- The foot of one side frame of a free-standing squat rack; it lies on the floor, front to rear. 20,000 a year.
- Datum: the axis of the tall upright, a 50 mm square tube welded on top.
- A second 50 mm square upright stands 295 mm in front. A 50 mm wide brace lands from 226 to 297 mm behind.
- Two horizontal M10 bolts cross it 183 and 279 mm behind the datum, 25 mm above the floor, each in a welded-in sleeve of 16 mm outside diameter.
- A caught barbell can press down with 1,375 N on each side frame, up to 528 mm in front of the datum.
- Rack and barbell weigh 720 N, acting 29 mm in front. A 100 N rearward push 1,656 mm up must not tip them.
- Overall floor depth, ends closed: 1,050 mm at most. Indoor use.

Two things set the length. In front, the foot must pass the farthest caught bar at 528 mm; I end it at 610. Behind, the push makes 166 Nm, which 720 N resists once the foot reaches 201 mm behind the upright. The brace needs 297 mm anyway, so I stop at 330.

That is 940 mm of tube, and 950 with the 5 mm heads of bought end plugs. I use 50 x 50 x 2 mm S235, matching the uprights' width so that the sides line up for welding. It lies on the floor, but a caught bar still bends it ahead of the front upright. At worst the floor pushes back with all 1,375 N at the tube's front end, 315 mm from that upright's axis: 433 Nm, or 75 MPa on a section modulus of 5,740 mm³, against a yield of 235 MPa.

The tube is sawn square and drilled in a jig. The only holes are two of 16.2 mm through both side walls, at mid-height, for the bolt sleeves. The rear one is 51 mm from the tube's end, which leaves room for the plug. Powder coat follows welding.

The part in FreeCAD (millimetres):

```python
"""Runner. y runs to the rear from the front plug's outer face; the tall upright's axis is at y = 615.
z = 0 is the tube's mid-height, 25 above the floor."""

import FreeCAD as App
import Part
from FreeCAD import Vector

TUBE = 50
TUBE_R = 3
WALL = 2
DEPTH = 950
PLUG_HEAD = 5
CROSS_Y = 846
BOLT_SPAN = 96
SLEEVE_HOLE = 16.2
RUNNER_BOLTS = [CROSS_Y + side * BOLT_SPAN / 2 for side in (-1, 1)]


def rounded_bar(size, radius, length, y):
    bar = Part.makeBox(size, length, size, Vector(-size / 2, y, -size / 2))
    long_edges = [e for e in bar.Edges if abs(e.tangentAt(e.FirstParameter).y) > 0.99]
    return bar.makeFillet(radius, long_edges)


def square_tube(size, wall, length, y):
    outer = rounded_bar(size, TUBE_R, length, y)
    inner = rounded_bar(size - 2 * wall, TUBE_R - wall, length, y)
    return outer.cut(inner)


runner = square_tube(TUBE, WALL, DEPTH - 2 * PLUG_HEAD, PLUG_HEAD)
bolt_holes = [
    Part.makeCylinder(SLEEVE_HOLE / 2, 2 * TUBE, Vector(-TUBE, y, 0), Vector(1, 0, 0))
    for y in RUNNER_BOLTS
]

result = runner.cut(Part.makeCompound(bolt_holes))
Part.show(result)
```
